- The small half of a stepped planet in a wheel hub's reduction gear. Three share the load in each hub, and there are four hubs: 3,600 a year.
- Meshes with an inside ring gear: 99 teeth, module 1, 20 degrees, profile shift 0.5, 12 wide. Centre distance 40.5.
- Carries a 54-tooth planet wheel, 6 wide, beside the ring. The two must turn as one, in a fixed tooth position.
- Runs on two needle cages, 8 x 11 x 10, end to end on a fixed 8 mm dowel (m6: 8.006 to 8.015).
- Peak wheel torque 120 N m; up to 770 rpm; grease for life.

Ring and centre distance leave 99 - 2 x 40.5 = 18 teeth. The peak force at each pinion is 120 N m / 49.5 mm / 3 = 808 N, on teeth of module 1, so they are hobbed in 16MnCr5 and case-hardened.

The bore is itself the needles' outer race, because a pressed-in ring would find no room. With the 0.5 shift the root circle is 16.5 mm, which leaves 2.7 mm of wall. Without the shift it would be 2.2.

The race is ground after hardening, to 11.02. At exactly 11.00 the needles would jam, as the largest dowel and two 1.5 mm needles already measure 11.015.

The piece is 20 mm long, as are the two cages. Over 14 mm the teeth are full, 21 across, and overlap the ring at both sides. Over the other 6 their tips are turned down to 19. The planet wheel slides onto these stepped teeth, which drive it and set its position, and the step stops it.

CAD program (CadQuery, mm):

```python
"""Planet pinion. Its bore is the needles' race; its stepped teeth carry the planet wheel."""

from math import acos, cos, degrees, pi, radians, sin, tan
import cadquery as cq

MODULE = 1
PINION = 18
SHIFT = 0.5
BACKLASH = 0.08
PRESSURE_ANGLE = 20
PINION_STEP_D = 19
PLANET_Z = 104.5
PLANET_W = 6
CAGE = (8, 11, 10)
RACE_D = CAGE[1] + 0.02  # the pinion's bore, ground to H6: it leaves the needles their play on a dowel, which is m6


def turned(points):
    """A round piece, from the (diameter, z) points of half its section, revolved about Z."""
    return cq.Workplane("XZ").polyline([(d / 2, z) for d, z in points]).close().revolve(360, (0, 0, 0), (0, 1, 0))


def polar(radius, angle):
    return radius * cos(radians(angle)), radius * sin(radians(angle))


def teeth(count, shift=0, addendum=1.1, dedendum=1.25, backlash=BACKLASH):
    """An involute wheel with a tooth on +X; its tips reach past the turned blank."""
    pitch = MODULE * count / 2
    base, middle = pitch * cos(radians(PRESSURE_ANGLE)), pitch + shift * MODULE
    tip, root = middle + addendum * MODULE, middle - dedendum * MODULE
    thick = MODULE * (pi / 2 + 2 * shift * tan(radians(PRESSURE_ANGLE))) - backlash
    involute = lambda r: tan(acos(base / r)) - acos(base / r)
    half = lambda r: degrees(thick / 2 / pitch + involute(pitch) - involute(max(r, base)))
    wheel = cq.Workplane("XY").moveTo(*polar(root, -half(root)))
    for k in range(count):
        angle = 360 * k / count
        rising, falling = ([polar(r, angle + side * half(r)) for r in (root, middle, tip)] for side in (-1, 1))
        if k:
            wheel = wheel.lineTo(*rising[0])
        wheel = wheel.threePointArc(*rising[1:]).lineTo(*falling[2]).threePointArc(falling[1], falling[0])
    return wheel.close()


def gear_d(count, shift=0, way=1):
    """The diameter over a wheel's tips; with way -1, the bore of an inside gear or a spline."""
    return MODULE * (count + 2 * shift + 2 * way)


PLANET_END = PLANET_Z + PLANET_W
PINION_END = PLANET_Z + 2 * CAGE[2]
PINION_BLANK = [(PINION_STEP_D - 1, PLANET_Z), (PINION_STEP_D, PLANET_Z + 0.5), (PINION_STEP_D, PLANET_END), (gear_d(PINION, SHIFT), PLANET_END), (gear_d(PINION, SHIFT), PINION_END - 0.5),
                (gear_d(PINION, SHIFT) - 2, PINION_END)]


def spur_gear(blank, bore, count, shift=0):
    (_, start), (_, end) = blank[0], blank[-1]
    wheel = teeth(count, shift).extrude(end - start).translate((0, 0, start))
    return turned([*blank, (bore, end), (bore, start)]).intersect(wheel)


result = spur_gear(PINION_BLANK, RACE_D, PINION, SHIFT)
```
